People will lean on the front of this robot, and this piece is what their hands meet. It covers the gap between the nose's outer skin and an inner wall, both of 2 mm aluminium sheet and both U-shaped in plan, open to the rear.

Datum: the middle of the nose's front edge, mm. The outer skin is 700 wide with corners of radius 40 and reaches 241 back. The inner wall's outer face is 33 back and 634 wide with corners of radius 8, and its legs end 233 back. Both top edges are level. Sensors and a light strip, which is fitted from below, sit in the gap. The nose comes off forward for service while the inner wall stays on the robot. A turning table sweeps close behind the inner wall, so nothing may stick out past its inner face. Allow 500 N from one hand. Outdoors, white, two a year.

Because the nose must come off while the inner wall stays, the rim is welded to the outer skin only and rests loosely on the wall. Both skins are aluminium, so the rim is 5052 too, laser-cut flat, with the weld ground flush before powder coating.

It is a U, 700 mm wide and 233 mm deep. The band is 35 mm wide, which ends it flush with the wall's inner face: fully supported, yet out of the table's way.

Thickness follows from the hand. Over the 31 mm gap, 500 N on a 100 mm length gives 500 × 31 / 4 / 150 mm³ = 26 MPa in 3 mm sheet. That leaves a margin even where welding has softened it.

Square laser-cut edges and sharp corners at the legs' ends can cut a hand that leans on them. So the upper edges and the edges and corners of both legs' ends are rounded to 1 mm, before coating. The lower edges along the skin and the wall stay square, for the weld and the seat.

CAD program (build123d, mm):

```python
"""Nose rim. +x points forward and +z up; the middle of the nose's front edge is at x = 845, y = 0, z = 553."""

import math
from build123d import *

UP = (0, 0, 1)
FORE = (1, 0, 0)
LEFT = (0, 1, 0)
HERE = Location()
NOSE_X = 845
NOSE_HALF = 350
NOSE_Z = (345, 553)
CORNER_R = 40
RIM_W = 35
RIM_T = 3
RIM_X = 612
EDGE_R = 1


def outline(points):
    """A face in XY through corners (x, y) or (x, y, radius)."""
    corners = []
    for k, p in enumerate(points):
        here = Vector(*p[:2])
        if len(p) < 3 or not p[2]:
            corners.append((here, None, here))
            continue
        back, on = ((Vector(*points[j % len(points)][:2]) - here).normalized() for j in (k - 1, k + 1))
        half = math.acos(back.dot(on)) / 2
        run = p[2] / math.tan(half)
        corners.append((here + back * run, here + (back + on).normalized() * (p[2] / math.sin(half) - p[2]), here + on * run))
    edges = []
    for (start, middle, end), following in zip(corners, corners[1:] + corners[:1]):
        if middle is not None:
            edges.append(Edge.make_three_point_arc(start, middle, end))
        if (following[0] - end).length > 1e-6:
            edges.append(Edge.make_line(end, following[0]))
    return Face(Wire(edges))


def prism(axis, points, start, end, mode=Mode.ADD, at=HERE):
    """Extrudes an outline, or a list of them, along x (y, z), y (x, z) or z (x, y)."""
    plane, way = {"x": (Plane.YZ, FORE), "y": (Plane.XZ, LEFT), "z": (Plane.XY, UP)}[axis]
    faces = [outline(p) for p in (points if isinstance(points[0], list) else [points])]
    extrude([f.moved(at * Pos(Vector(way) * start) * plane.location) for f in faces], end - start, dir=Axis((0, 0, 0), way).located(at).direction, mode=mode)


def wrap(reach, half, radius):
    """A U in plan, closed at x = 0 and open toward -x."""
    return [(-reach, -half), (0, -half, radius), (0, half, radius), (-reach, half)]


reach = NOSE_X - RIM_X
with BuildPart() as p:
    prism("z", wrap(reach, NOSE_HALF, CORNER_R) + [(min(q[0], -RIM_W), *q[1:]) for q in wrap(reach, NOSE_HALF - RIM_W, 6)[::-1]], 0, RIM_T, at=Pos(NOSE_X, 0, NOSE_Z[1]))
    # for the hands: the upper edges, and all those of the legs' ends
    fillet([e for e in p.edges() if e.center().Z > NOSE_Z[1] + RIM_T - 0.1 or e.center().X < RIM_X + 0.1], EDGE_R)

result = p.part
```
